- Carries one road wheel on the end of a rotating axle in a rubber-track undercarriage.
- Datum: the hub's inner end, which clamps a bearing ring of 60 mm bore. Distances run outward.
- Axle: 58 mm press seat. Its slotted nut, 70 mm across, bears at 95 mm, and the axle ends at 111 mm.
- A seal's sleeve of 80 mm bore sits on the hub. The fixed bearing housing ends at 20 mm.
- Wheel disc: 12.7 mm plate, seated at 47 mm, centred on 130 mm, five M16 on a 190 mm circle.
- A press-in cap, 90 mm across and 12 mm deep, closes the outer end.
- Load: 20 kN radial, when a stone puts half of a track's 78 kN under one axle. No drive torque.
- Mud, water, stones.
- 800 a year.

Eight hundred a year pays for a pattern, and a 230 mm flange on a 116 mm barrel would turn most of a solid bar into chips. So the hub is sand-cast in ductile iron, which also takes knocks from stones. All the working faces are then turned.

The 80 mm seal seat runs from the inner end to the flange, whose back lies at 22 mm. That leaves a 2 mm gap to the fixed housing, narrow enough to keep coarse dirt off the seal.

The flange is 25 mm thick, which brings the disc to 47 mm and gives the M16 threads their full depth. They go right through, so taps and dirt clear easily. A 130 mm spigot, 2 mm longer than the disc is thick, centres the disc and catches it if the clamped joint slips.

Beyond it the barrel tapers to 116 mm and surrounds the nut in a 90 mm mouth, where the cap presses in.

CAD program (CadQuery, mm):

```python
"""Roller hub. z runs outward along the axle from its middle; the hub's inner end lies at z = 165."""

import cadquery as cq

T13 = 12.7
DISC_U = 212
ROLLER_PILOT = 130
ROLLER_FLANGE = 230
HUB_FLANGE_T = 25
HUB_END, HUB_MOUTH_D, HUB_END_D, NUT_U = 292, 90, 116, 260
BEARING_T = 30
SEAL_D = 80
CUP_U = 135
HUB_NOSE_U = CUP_U + BEARING_T
HUB_BORE = 58

face = DISC_U - HUB_FLANGE_T
hub_profile = [
    (HUB_BORE / 2, HUB_NOSE_U + 1),
    (HUB_BORE / 2 + 1, HUB_NOSE_U),
    (SEAL_D / 2 - 1.5, HUB_NOSE_U),
    (SEAL_D / 2, HUB_NOSE_U + 1.5),
    (SEAL_D / 2, face - 1.5),
    (SEAL_D / 2 + 1.5, face),
    (ROLLER_FLANGE / 2, face),
    (ROLLER_FLANGE / 2, DISC_U - 1),
    (ROLLER_FLANGE / 2 - 1, DISC_U),
    (ROLLER_PILOT / 2, DISC_U),
    (ROLLER_PILOT / 2, DISC_U + T13 + 2),
    (HUB_END_D / 2, HUB_END),
    (HUB_MOUTH_D / 2 + 1, HUB_END),
    (HUB_MOUTH_D / 2, HUB_END - 1),
    (HUB_MOUTH_D / 2, NUT_U),
    (HUB_BORE / 2 + 1, NUT_U),
    (HUB_BORE / 2, NUT_U - 1),
]

result = (
    cq.Workplane("XZ")
    .polyline(hub_profile)
    .close()
    .revolve(360, (0, 0, 0), (0, 1, 0))
    .copyWorkplane(cq.Workplane("XY", origin=(0, 0, DISC_U)))
    .polarArray(190 / 2, 90, 360, 5)
    .circle(16 / 2)
    .cutBlind(-(HUB_FLANGE_T + 1))
)
```
